- The foot joins a trainer's seat post to the base frame.
- Datum: the front end of a notch in the deck sheet. The notch is 49 mm wide, has front corners of 20 mm radius and is open to the rear. The foot stands inside it.
- Below: a flat steel tube 50.8 mm wide, with M10 threads on its middle line at 13 and 93 mm behind the datum.
- Above: a square 31.75 mm post, its middle 42 mm behind the datum, leaning 3° forward, welded on.
- A box stands 128 mm behind the datum.
- Load: as the worst case, a user perched on the seat's edge, 1,200 N at 250 mm ahead of the post, with no help from other supports.
- 120 a year.

A flat plate is enough, but its thickness matters. The plate tips about its front edge, and the perched user sits 209 mm ahead of that: 1,200 N × 0.209 m = 251 N m. The rear screw, 92 mm from the edge, pulls 2.7 kN. At the post's rear face, 35 mm from that screw, the bending is 96 N m. Over a width of 45 mm, 9.53 mm plate sees 140 MPa. With 6.35 mm it would be 316 MPa, which leaves too little margin to the 355 MPa of S355.

The plate is 105 x 45 mm, which leaves 2 mm to each side of the notch and 1 mm at its front. The front corners have the same 20 mm radius as the notch. Two 10.5 mm holes take the M10 screws.

Outline and holes are cut by laser in one pass. The plate is tumbled to break its edges, then welded to the post and powder coated.

The model, in build123d:

```python
"""Post foot."""

from build123d import *

CLEAR = {3: 3.4, 4: 4.5, 5: 5.5, 6: 6.6, 8: 9, 10: 10.5}
DECK_NOTCH = (0, 49, 20)


def less(point, origin):
    return point[0] - origin[0], point[1] - origin[1]


POST_FOOT, POST_FOOT_T, POST_BOLT_X = (-106, -1, 45), 9.53, (-93, -13)


def rounded(points, origin=(0, 0)):
    """A flat outline through (x, y) or (x, y, corner radius)."""
    with BuildSketch() as sketch:
        corners = [less(p, origin) for p in points]
        turn = sum(a[0] * b[1] - a[1] * b[0] for a, b in zip(corners, corners[1:] + corners[:1]))
        Polygon(*(corners if turn > 0 else corners[::-1]), align=None)
        for corner, p in zip(corners, points):
            if len(p) > 2 and p[2]:
                fillet(sketch.vertices().sort_by_distance(corner)[0], p[2])
    return sketch.sketch.faces()[0]


def flat_piece(outline, t, holes=()):
    """A plate with round holes, each ((x, y), diameter)."""
    with BuildPart() as plate:
        with BuildSketch():
            add(outline)
            for at, d in holes:
                with Locations(at):
                    Circle(d / 2, mode=Mode.SUBTRACT)
        extrude(amount=t)
    return plate.part


rear, front, w = POST_FOOT

result = flat_piece(rounded([(rear, -w / 2, 4), (front, -w / 2, DECK_NOTCH[2]), (front, w / 2, DECK_NOTCH[2]), (rear, w / 2, 4)]), POST_FOOT_T, [((x, 0), CLEAR[10]) for x in POST_BOLT_X])
```
